- Takes the air fitting at one end of a 16 mm cylinder, and limits the piston's speed when the outside speed controller is left open.
- Datum: inner face of the steel end plate, which is 4.5 mm thick.
- Plate: 9.5 mm hole, with a recess 11.2 mm across and 0.6 mm deep on the inner side. The bush enters from there and must stay put and airtight.
- Fitting: M5 × 0.8, 4 mm stud, gasket under its hexagon; needs 4.5 mm of full thread.
- Piston: can come flush with the datum. A cup in its end, 8 mm across and 8 mm deep, is the only room inside.
- Filtered air at 4 to 6 bar, 9 bar proof. A stroke of 3.2 cm³ should take about 0.2 s at 6 bar.
- 6,000 a year.

Small, round and threaded, this is a bar-lathe part, and C360 brass cuts and taps cleanly. It is nickel plated.

The body is 9.54 mm for a 0.04 mm press fit in the plate. An 11 mm flange sits in the recess, so air pressure pushes the bush onto its seat, not out of it. The outer end stops 0.3 mm below the plate's surface and forms a sunk seat for the gasket.

Full thread, tap run-out and drill need 7.5 mm of depth, more than the plate has. A 7 mm nose therefore reaches 5 mm into the cylinder, with 0.5 mm all round inside the piston's cup. The tap runs to 5.7 mm, so the 4 mm stud screws home before the thread tightens.

A 0.4 mm hole through the remaining floor, about 0.9 mm thick at the centre, is the throttle. The 0.2 s it should give is an estimate to be tested.

The model, in CadQuery:

```python
"""Port bush. The M5 port with the throttle in its floor. z = 0 lies in the plate's inner face."""

import math
import cadquery as cq

LEAD = 0.5  # chamfer at the nose's tip
MOUTH = 0.3  # chamfer at small holes
M5 = (5, 0.8)
DRILL_POINT = 140
DRILL_PAST = 3  # tap drill beyond the thread
PLATE_T = 4.5  # blanked from strip, and faced on the side that seals
PORT_FACE_D, PORT_FACE_DEPTH = 9.5, 0.3
PORT_THREAD, BUSH_GRIP = 4.5, 0.04
TAP_LEAD = 1.5  # pitches of run-out beyond the port's full thread, so a fitting seats on its gasket
FLANGE_D = 11
FLANGE_T = 0.6
NOSE_D, NOSE_L = 7, 5
THROTTLE_D = 0.4
PORT_Z = PLATE_T - PORT_FACE_DEPTH
PORT_TAPPED, PORT_DRILLED = PORT_THREAD + TAP_LEAD * M5[1], PORT_THREAD + DRILL_PAST


def turned(outline):
    """A solid of revolution from (radius, place along the axis) points."""
    return cq.Workplane("XZ").polyline(outline).close().revolve(360, (0, 0, 0), (0, 1, 0))


def blind_hole(size, depth, drill=None, past=0):
    """A blind hole below z = 0, with its mouth chamfer and the drill's point. A smaller drill goes past a tap or reamer."""
    r, core, floor = size / 2, (drill or size) / 2, -depth - past
    point = core / math.tan(math.radians(DRILL_POINT / 2))
    step = [(r, -depth), (core, -depth)] if drill else []
    return turned([(0, 0), (r + MOUTH, 0), (r, -MOUTH), *step, (core, floor), (0, floor - point)])


seat, flange, nose = (PORT_FACE_D + BUSH_GRIP) / 2, FLANGE_D / 2, NOSE_D / 2
blank = turned([
    (0, -NOSE_L), (nose - LEAD, -NOSE_L), (nose, LEAD - NOSE_L), (nose, 0), (flange, 0), (flange, FLANGE_T),
    (seat, FLANGE_T), (seat, PORT_Z - MOUTH), (seat - MOUTH, PORT_Z), (0, PORT_Z)])
port = blind_hole(M5[0], PORT_TAPPED, M5[0] - M5[1], PORT_DRILLED - PORT_TAPPED)
bush = (
    blank
    .cut(port.translate((0, 0, PORT_Z)))
    .faces("<Z").workplane()
    .hole(THROTTLE_D)
)

result = bush
```
